Pupils will later count wheel travel on their robot car with an infrared sensor that looks toward the gearbox's pale face. We need the rotating part it reads, two per car, 20,000 a year.

It sits on the inner end of a nylon gearbox shaft: 5.4 mm diameter, 3.7 mm across two flats. From the gearbox face, the flats start at 1 mm and the shaft ends at 9 mm. The same shaft turns a 65 mm wheel at up to 200 rpm, and one count may cover at most 12 mm of travel.

A deck lies 11.25 mm above the shaft's axis. Its opening over the shaft is 19 mm long, centred on the axis, and reaches 7.2 mm out from the gearbox face.

The customer fits the part by hand, without glue or screws, and it must not slip. Use is indoors and dry.

The wheel rolls 204 mm per turn, so it needs at least 18 counts. I take 20 slots, or 10.2 mm each.

The part must absorb infrared and hold on a flatted shaft by its own grip. Black ABS does both, and 20,000 a year carries a small mould. Bore and slots run straight through a plain 3 mm disc, so the tool opens without slides.

The diameter is 25 mm. The slots are 1.2 mm wide and 4 mm long, centred 9.3 mm from the axis, which leaves a closed 1.2 mm rim. The disc rises 1.25 mm past the deck's underside, where it is about 11 mm long against the 19 mm opening.

The bore copies the shaft, 0.08 mm tighter on the diameter and across the flats. The flats carry the turning and the tightness holds it in place. A 0.3 mm chamfer on the leading side guides it on by hand.

The model, in build123d:

```python
"""Encoder disc."""

from build123d import *

SHAFT_D = 5.4
SHAFT_FLATS = 3.7
GRIP = 0.08
DISC_R = 12.5
DISC_T = 3
DISC_SLOTS = 20


def shaft_section(less=0):
    with BuildSketch() as section:
        Circle((SHAFT_D - less) / 2)
        Rectangle(SHAFT_D, SHAFT_FLATS - less, mode=Mode.INTERSECT)
    return section.sketch


with BuildPart() as disc:
    with BuildSketch():
        Circle(DISC_R)
        with PolarLocations(DISC_R - 3.2, DISC_SLOTS):
            Rectangle(4, 1.2, mode=Mode.SUBTRACT)
        add(shaft_section(GRIP), mode=Mode.SUBTRACT)
    extrude(amount=DISC_T)
    chamfer(disc.faces().sort_by(Axis.Z)[-1].inner_wires().sort_by(SortBy.LENGTH)[-1].edges(), 0.3)

result = disc.part
```
